The catch bowl of a spin coater lifts out of the deck for soaking in acetone or PGMEA. This is its side wall; 150 a year.

Measure heights from the underside of the polypropylene floor, to which the wall is welded tight. The floor is 225.9 across, with a ledge 228.9 across and 4 high at its foot. The bowl hangs on a kerb fixed to the deck: bore 237, outside 245, top at 143. A centring gauge hooks on the kerb's outer edge, so nothing may stand out past it. A loose splash ring, with a lip 230.5 across and 2.5 thick over a skirt of 225, lies in the wall's top. The lid closes down to height 147 and rests on the wall, not on the ring, with up to 50 N from a hand.

Polypropylene welds to the floor and stands soaking. The wall is turned from thick tube, since boring it from solid would waste most of the bar.

Outside it is 236, which leaves 0.5 all round in the kerb. Inside it is 226, so the wall is 5 thick and the splash ring's 225 skirt drops in freely.

At the foot a rebate, 229 across and 4 deep, fits over the floor's ledge and centres it for welding; 3.5 of wall remain there, and 2.5 at the bevelled edge. A small bevel outside helps the bowl into the kerb.

At the top a flange 4 thick, from 143 to 147, rests on the kerb. It is 243.5 across, so it stays 0.75 behind the kerb's edge and leaves that free for the gauge.

The splash ring lies in a step 231 across and 3 deep. Its 2.5 lip ends 0.5 below the rim, so the lid bears on the wall.

CAD program (CadQuery, mm):

```python
"""Bowl wall."""

import cadquery as cq

DECK_Z = 430
BOWL_Z, BOWL_D, BOWL_WALL, BOWL_FLANGE_T = 290, 236, 5, 4
BOWL_BORE = BOWL_D - 2 * BOWL_WALL
KERB_D = 245
KERB_H = 3
BOWL_TOP = DECK_Z + KERB_H + BOWL_FLANGE_T
BOWL_FLANGE_D = KERB_D - 1.5  # stays behind the kerb's edge, which locates the centring gauge
BOWL_REBATE_D = BOWL_BORE + 3
BOWL_REBATE = 4
SPLASH_SEAT_D = 231
SPLASH_STEP = 3


def half_section(*points):
    """The outline of a turned piece, as (radius, z)."""
    return cq.Workplane("XZ").polyline(points).close()


top, seat, out, bore = BOWL_TOP - BOWL_Z, DECK_Z + KERB_H - BOWL_Z, BOWL_D / 2, BOWL_BORE / 2

result = half_section(
    (bore, BOWL_REBATE),
    (BOWL_REBATE_D / 2, BOWL_REBATE),
    (BOWL_REBATE_D / 2, 0),
    (out - 1, 0),
    (out, 2),
    (out, seat),
    (BOWL_FLANGE_D / 2, seat),
    (BOWL_FLANGE_D / 2, top),
    (SPLASH_SEAT_D / 2, top),
    (SPLASH_SEAT_D / 2, top - SPLASH_STEP),
    (bore, top - SPLASH_STEP),
).revolve(360, (0, 0, 0), (0, 1, 0))
```
